Three cables enter a closed canister side by side, 33 mm apart, and this part holds their strength members against a pull of 450 N on any one. Each member, up to 4 mm thick, lies across it under a saddle 12 mm wide, pressed down by two M4 screws 9 mm apart, centred on the cable. The part crosses a steel tray whose 1.5 mm walls are 100 mm apart over their outsides and can be slotted; the canister leaves 108 mm. Two M4 screws from the tray's floor, 16.5 mm either side of the middle cable, hold it down. It lies in dry air, must bond metal cable parts to earth, and is needed 2,000 times a year.

All eight screws need threads, so a solid bar beats folded sheet. Free-cutting brass taps quickly, conducts, and does not gall on stainless screws.

The bar is 12 mm wide, like the saddles, so a member is pressed over their full width. At 5 mm thick it offers 1.25 diameters of M4 thread, of which a 10 mm saddle screw fills one over a 4 mm member. The pull bends it the stiff way, across the 12 mm: 450 N in the middle of a 98.5 mm span gives 11,080 Nmm / 120 mm³ = 92 MPa, below the yield of even soft brass.

Its 102 mm length passes through both walls and stands 1 mm proud of each. The walls then take the pull, and the two floor screws only hold the bar in place.

Making it is sawing, drilling and tapping: three pairs of holes at 9 mm pitch in line with the cables, and two more at ±16.5 mm, between the saddles.

The part in OpenSCAD (millimetres):

```openscad
// Anchor rail.

$fn = 96;

LARGE_PITCH = 33;
RAIL_W = 12;
RAIL_T = 5;
FRONT_L = 102;
FRONT_X = 16.5;
M4 = 4;
CLAMP_PITCH = 9;
LARGE_XS = [for (i = [-1, 0, 1]) i * LARGE_PITCH];
length = FRONT_L;
clamp_xs = LARGE_XS;
screw_x = FRONT_X;
screw_hole = M4;
eps = 0.01;

module hole(d) {
    translate([0, 0, -eps])
        cylinder(d = d, h = RAIL_T + 2 * eps);
}

difference() {
    translate([-length / 2, -RAIL_W / 2, 0])
        cube([length, RAIL_W, RAIL_T]);

    for (x = clamp_xs, s = [-1, 1])
        translate([x + s * CLAMP_PITCH / 2, 0, 0])
            hole(M4);  // tapped M4

    for (x = [-screw_x, screw_x])
        translate([x, 0, 0])
            hole(screw_hole);
}
```
